Under the deck of a wet bench a water manifold, with two valves on its branches, has to hang from a girder above. x is from the manifold's middle, y from the bench's front, z from the floor.

- Girder: PP, underside at z 760, from x −6 to 19, running along y.
- Manifold: PP bar 50 wide, top at z 520, from y 225 to 545.
- Weight of manifold, valves and water: at most 50 N. A rear pipe gives it a second hold.
- Valves: off to the left, with their pipes about 15 N centred at x −390. Risers with unions join them to the rinser, which holds them up; with the rinser out they hang from the manifold.
- Both neighbours can be welded.
- Acid drips and wash-down water.
- 20 a year.

The gap is 760 − 520 = 240 mm, and a plain plate fills it: 240 high, 100 wide, routed from 12 mm natural PP and welded at both ends. There are no holes and no screws to corrode.

Centred on the manifold, 12 mm spans x −6 to 6, so one face comes flush with the girder's side. A thicker plate would overhang it there.

The plate stands along the manifold, from y 290 to 390, and its 100 mm width resists swinging fore and aft. The straight pull hardly matters: 50 N on 1200 mm² is 0.04 MPa.

Sideways the plate is weak. With the rinser out, the valves' 15 N at 390 mm puts 5.85 N·m on a section modulus of 100 × 12² / 6 = 2400 mm³. That is 2.4 MPa, which PP bears for a while, but at a modulus of 1300 MPa the plate alone would lean 0.075 rad and let the valves sink some 30 mm. Prop them before the riser unions are undone, and until they are made up again.

The model, in OpenSCAD:

```openscad
// Manifold hanger, drawn lying flat about its middle: x is the bench's y,
// y points up, and z = 0 to 12 is the bench's x from -6 to 6.

$fn = 96;

DEPTH = 1140;
SHEET = 12;
BACK_Y = DEPTH - SHEET;
REAR_FOOT = 860;
WATER_Z = 500;

// A rectangle: [u0, u1, v0, v1]
GIRDER = [SHEET, BACK_Y, 760, REAR_FOOT];
HANGER = [290, 390, WATER_Z + 20, GIRDER[2]];

area = HANGER;
t = SHEET;

w = area[1] - area[0];
h = area[3] - area[2];

translate([-w / 2, -h / 2, 0])
    cube([w, h, t]);
```
